Two circuit boards ride on a vehicle's top deck under a sheet cover, and this part carries them as one unit. From its centre on the flat deck, M4 threads lie at (±101, ±40) and also hold the cover, which is 184 × 140 mm with a 16 mm flange at each end. The computer's M3 fixings are at (65.9, 37.5), (−19.9, ±40) and (65.9, −36.2), 10 mm up; the driver board's at (83, ±50) and (−37, ±50), 25 mm up. Most cables go down through a 36 mm sleeve at (−64, 0). A deck screw's head, 10 mm wide and 6 mm high, stands at (41, 30). Landings reach 11 g. One a year.

The boards should be wired and tested on the bench, then set down together, so their posts belong to a plate and not to the deck. The plate lies flat on the deck and hardly bends. I use 2 mm 5052-H32, soft enough for self-clinching standoffs to press in flush, so nothing stands out below.

It is a plain laser blank of 216 × 140 mm with 3 mm corners, the same footprint as the cover with its flanges. Four 4.5 mm holes share the cover's screws. Eight 4.2 mm holes take the standoffs. The cable sleeve goes in from above through the 36 mm hole, and its flange rests on the plate. A 12 mm hole clears the deck screw's head, whose top stays 4 mm under the computer.

CAD program (OpenSCAD, mm):

```openscad
// Avionics tray.

$fn = 96;

CLEAR_M4 = 4.5;
NECK_U = 305;
NECK_V = 105;
BOX_AT = [264, -135];
BOX = [184, 140, 136];
BOX_FLANGE = 16;
TRAY_T = 2;
BOX_BOLT_V = 40;
LOOM_HOLE = 36;
LOOM_AT = -64;
BOARD_AT = 23;
BOARD_HOLES = [60, 50];
COMPUTER_HOLES = [[42.86, 37.47], [-42.86, 40], [-42.86, -40], [42.86, -36.2]];  // PC/104

function corners(x, y) = [[x, y], [-x, y], [-x, -y], [x, -y]];

BOX_BOLTS = corners(BOX[0] / 2 + BOX_FLANGE - 7, BOX_BOLT_V);
BOARD_POSTS = [for (p = corners(BOARD_HOLES[0], BOARD_HOLES[1])) [BOARD_AT + p[0], p[1]]];
COMPUTER_POSTS = [for (p = COMPUTER_HOLES) [BOARD_AT + p[0], p[1]]];
STANDOFF_D = 4.2;  // self-clinching M3 standoff

module rounded_rectangle(x, y, r) {
    offset(r = r)
        square([x - 2 * r, y - 2 * r], center = true);
}

module holes(points, d) {
    for (p = points)
        translate(p)
            circle(d = d);
}

module tray() {
    linear_extrude(height = TRAY_T)
        difference() {
            rounded_rectangle(BOX[0] + 2 * BOX_FLANGE, BOX[1], 3);
            holes(BOX_BOLTS, CLEAR_M4);
            holes(concat(BOARD_POSTS, COMPUTER_POSTS), STANDOFF_D);
            translate([LOOM_AT, 0])
                circle(d = LOOM_HOLE);
            translate([NECK_U - BOX_AT[0], -NECK_V - BOX_AT[1]])
                circle(r = 6);  // clears the deck screw's head
        }
}

tray();
```
